A magnetic ring that reports a robot joint's angle, 29 mm outside, 15.06 mm inside and 1.5 mm thick, has to be carried on the joint's slow cable tube with its seat 9.1 mm from a collar on that tube, where the tube is 15 mm across and the collar 16 mm. The motor shaft turns round the tube at up to 3,754 rpm: its 21 mm bore ends 6.5 mm from the collar, and from there on a 30.6 mm cup surrounds the ring. The reader stands only 0.4 mm above the ring, the tube may be shifted by 1 mm each way during setting, and 3,000 of these carriers are needed a year.

The carrier has to hold the ring square to the tube and touch nothing that spins round it. I turn it from 6061 bar in one chucking and part it off, so its bore and the ring's seat are true to each other. Aluminium also leaves the magnetic tracks undisturbed.

It is a sleeve with a thin disc at its end. The sleeve stops against the tube's collar, which sets the ring's height on the tube, and is glued on over its 15.03 mm bore. Its 0.9 mm wall leaves 2 mm to the shaft's bore.

The disc is 29 mm across, like the ring, and clears the cup by 0.8 mm. It is 1.2 mm thick, so its back lies 1.4 mm from the shaft's end. Even with the tube shifted by 1 mm, 0.4 mm remains. The ring itself centres on the tube, which reaches 1.2 mm into it.

CAD program (OpenSCAD, mm):

```openscad
// Output encoder hub. z runs along the tube from the nose of the joint's housing; the collar's face, where the sleeve stops, is at z = 80.

$fn = 96;

FIT = 0.03;
BRAKE_END = 78;
ENCODER_PLATE = 1.9;
LOW_POST = 12;
ENCODER_BOARD_Z = BRAKE_END + ENCODER_PLATE + LOW_POST;
MAGNET_THICK = 1.5;
OUTPUT_MAGNET = [29, 15.06];
READER_HEIGHT = 0.9;
AIR_GAP = 0.4;
MAGNET_Z = ENCODER_BOARD_Z - READER_HEIGHT - AIR_GAP - MAGNET_THICK;
TUBE_SEAT_D = 15;
OUTPUT_HUB_Z = 80;

module output_hub_section() {
    bore = (TUBE_SEAT_D + FIT) / 2;
    plate = MAGNET_Z - 1.2;
    chamfer = 0.2;

    polygon([
        [bore, OUTPUT_HUB_Z + chamfer],
        [bore + chamfer, OUTPUT_HUB_Z],
        [bore + 0.9, OUTPUT_HUB_Z],
        [bore + 0.9, plate],
        [OUTPUT_MAGNET[0] / 2, plate],
        [OUTPUT_MAGNET[0] / 2, MAGNET_Z],
        [bore, MAGNET_Z]
    ]);
}

module hub() {
    rotate_extrude() output_hub_section();
}

hub();
```
